One layer of the stator in a two-phase stepper motor with 200 steps a turn. Fifty-five of these and one end layer make a stack 28 mm long, so we need 1,650,000 a year.

All sizes are from the shaft's axis. The rotor is 25.9 mm across with 50 teeth, and the radial gap is 0.05 mm. End caps centre in the finished bore. Four M3 screws on a 31 mm square pass through the stack, and the motor's outline is 42 mm square. Each pole gets 53 turns of wire, 0.375 mm over its enamel, on a lining that takes 0.84 mm of the slot. A needle lays the wire from inside the bore.

The field runs through up to 1,250 cycles a second, so losses count. The layers must hold together before the screws go in.

Fifty rotor teeth give a pitch of 7.2°. With eight poles, each stands 45° or 6.25 pitches from the next, which is the quarter-pitch shift that two phases need.

The material is 0.5 mm electrical steel M400-50A, insulated and thin to limit eddy currents. At this volume a progressive die is the only sensible process.

Each pole ends in six teeth about 0.67 mm wide, 4.0 mm in all, so the pole is 4 mm wide. The ring behind it is 1.9 mm thick at the flat sides. Flux splits two ways there, so 3.8 mm carries what the 4 mm pole brings, at about 5% more flux density. Slots run from 14.3 to 19.1 mm from the axis, with mouths of 1.4 mm for the needle.

The bore is 26 mm, honed through the whole stack to H5. Four half-sheared dimples, 1.6 mm across and 0.25 mm high, lock each sheet to the next. They sit toward the corners, outside the slots. The screw holes are 3.2 mm.

The part in FreeCAD (millimetres):

```python
"""Stator sheet. Eight poles of six teeth."""

import math
import FreeCAD as App
import Part
from FreeCAD import Vector

FRAME = 42  # NEMA 17
BOLT_SQUARE = 31  # NEMA 17: four M3
STACK_CORNER_D = 50
SHEET = 0.5
TIE_HOLES = [(x * BOLT_SQUARE / 2, y * BOLT_SQUARE / 2) for x, y in ((1, 1), (-1, 1), (-1, -1), (1, -1))]
POLES = 8
POLE_TEETH = 6
ROTOR_TEETH = 50
TOOTH_PITCH = 360 / ROTOR_TEETH
STATOR_GAPS = [pole * 360 / POLES + (k - POLE_TEETH / 2 + 1) * TOOTH_PITCH for pole in range(POLES) for k in range(POLE_TEETH - 1)]
BORE = 26
TOOTH_GAP = 0.96  # leaves teeth of 0.4 pitch
STATOR_TOOTH_DEPTH = 0.7
POLE_WIDTH = 4
SHOE_BACK = 14.3  # from the axis
SLOT_BACK = 19.1  # from the axis
SLOT_MOUTH = 1.4
TIE_HOLE_D = 3.2
DIMPLE_D, DIMPLE_H = 1.6, 0.25  # interlocks
STATOR_DIMPLES = [(18.3, 12), (-12, 18.3), (-18.3, -12), (12, -18.3)]


def slope(degrees):
    return math.tan(math.radians(degrees))


def turned(shape, degrees):
    """A copy of the shape, turned about the axis."""
    return shape.rotated(Vector(0, 0, 0), Vector(0, 0, 1), degrees)


def frame_blank(corner_d):
    square = Part.makeBox(FRAME, FRAME, SHEET, Vector(-FRAME / 2, -FRAME / 2, 0))
    return square.common(Part.makeCylinder(corner_d / 2, SHEET))


def winding_slot():
    """The winding slot between the poles at 0 and 45 degrees."""
    near, side, far = SHOE_BACK, POLE_WIDTH / 2, SLOT_BACK
    half = [(near, near * slope(180 / POLES)), (near, side), (far, side), (far, far * slope(180 / POLES))]
    corners = [Vector(x, y, 0) for x, y in half]
    turn = App.Rotation(Vector(0, 0, 1), 360 / POLES)
    corners += [turn.multVec(Vector(x, -y, 0)) for x, y in half[2:0:-1]]
    return Part.Face(Part.makePolygon(corners + corners[:1])).extrude(Vector(0, 0, SHEET))


def tooth_gap():
    """The round-bottomed gap between two teeth, at 0 degrees."""
    r = TOOTH_GAP / 2
    inner = BORE / 2 - STATOR_TOOTH_DEPTH
    outer = BORE / 2 + STATOR_TOOTH_DEPTH
    a, b = Vector(inner, -r, 0), Vector(outer - r, -r, 0)
    c, d = Vector(outer - r, r, 0), Vector(inner, r, 0)
    outline = Part.Wire([
        Part.LineSegment(a, b).toShape(),
        Part.Arc(b, Vector(outer, 0, 0), c).toShape(),
        Part.LineSegment(c, d).toShape(),
        Part.LineSegment(d, a).toShape(),
    ])
    return Part.Face(outline).extrude(Vector(0, 0, SHEET))


def interlock(sheet, points, pierced):
    """The sheet with half-sheared dimples, or the holes that take them in a stack's first sheet."""
    depth = SHEET if pierced else DIMPLE_H
    sheet = sheet.cut([Part.makeCylinder(DIMPLE_D / 2, depth, Vector(x, y, 0)) for x, y in points])
    if not pierced:
        sheet = sheet.fuse([Part.makeCylinder(DIMPLE_D / 2, DIMPLE_H, Vector(x, y, SHEET)) for x, y in points])
    return sheet.removeSplitter()


def stator_blank():
    sheet = frame_blank(STACK_CORNER_D).cut(Part.makeCylinder(BORE / 2, SHEET))
    slot = winding_slot()
    sheet = sheet.cut([turned(slot, pole * 360 / POLES) for pole in range(POLES)])
    mouth = Part.makeBox(4, SLOT_MOUTH, SHEET, Vector(SHOE_BACK - 2, -SLOT_MOUTH / 2, 0))
    sheet = sheet.cut([turned(mouth, (pole + 0.5) * 360 / POLES) for pole in range(POLES)])
    gap = tooth_gap()
    sheet = sheet.cut([turned(gap, angle) for angle in STATOR_GAPS])
    sheet = sheet.cut([Part.makeCylinder(TIE_HOLE_D / 2, SHEET, Vector(x, y, 0)) for x, y in TIE_HOLES])
    return sheet.removeSplitter()


pierced = False

result = interlock(stator_blank(), STATOR_DIMPLES, pierced)
Part.show(result)
```
